The bottom of a machine column, a space 400 mm wide and 328 mm deep, has to be shut against workshop dust except where a fan draws air in. Seen from above and measured from the middle of that space, the 119 mm fan sits 90 mm to the left with a 114 mm air opening and M4 × 40 screws on a 105 mm square, which pass through its 25 mm body and on into a filter frame hung underneath; a 200 W braking resistor, cooled through its base, stands on top with M4 screws 15 and 165 mm to the right, both 125 mm to the rear. Twenty-five are needed each year.

The plate fills the space and is welded in, so there is no gap to seal. It is cut by laser from 10 mm S235. The six screw holes are less than half as wide as the plate is thick, too small for a clean laser cut, so they are drilled: four at 4.5 mm, and the resistor's two at 3.3 mm and tapped M4.

The thickness serves the resistor. The plate weighs about 9.5 kg and takes up some 4.5 kJ per degree, so a full minute at 200 W warms it by less than 3 degrees on average. It also gives the resistor's two M4 screws a full thread, with no nuts to hold from below.

More thickness would rob the filter. Of the 40 mm fan screw, 25 mm lies in the fan and 10 mm in the plate, which leaves 5 mm in the filter frame. The fan's four holes are therefore plain, 4.5 mm, and the air opening matches the fan's 114 mm.

The model, in build123d:

```python
"""Floor plate. Shut but for the fan, which keeps the column under filtered air"""

from build123d import *

COLUMN_D = 340
WALL = 6
LEG_W = 130
LEG_X = 265
BETWEEN_LEGS = 2 * LEG_X - LEG_W
FLOOR_T = 10
FLOOR_FAN_X = -90
RESISTOR_AT = (90, 125)
RESISTOR_HOLES = [(-75, 0), (75, 0)]
FAN_BORE = 114
FAN_HOLES = [(x, y) for x in (-52.5, 52.5) for y in (-52.5, 52.5)]
CLEAR = {3: 3.4, 4: 4.5, 6: 6.6, 8: 9, 10: 11, 12: 13.5, 16: 17.5}
DOWN = (Align.CENTER, Align.CENTER, Align.MAX)


def shifted(at, places):
    return [(at[0] + u, at[1] + v) for u, v in places]


def sink(d, depth):
    Cylinder(d / 2, depth, align=DOWN, mode=Mode.SUBTRACT)


FLOOR_FAN_HOLES, RESISTOR_SCREWS = shifted((FLOOR_FAN_X, 0), FAN_HOLES), shifted(RESISTOR_AT, RESISTOR_HOLES)

with BuildPart() as floor:
    with BuildSketch():
        Rectangle(BETWEEN_LEGS, COLUMN_D - 2 * WALL)
        with Locations((FLOOR_FAN_X, 0)):
            Circle(FAN_BORE / 2, mode=Mode.SUBTRACT)
    extrude(amount=FLOOR_T)
    with Locations([(*p, FLOOR_T) for p in FLOOR_FAN_HOLES]):
        sink(CLEAR[4], FLOOR_T)
    with Locations([(*p, FLOOR_T) for p in RESISTOR_SCREWS]):
        sink(4, FLOOR_T)

result = floor.part
```
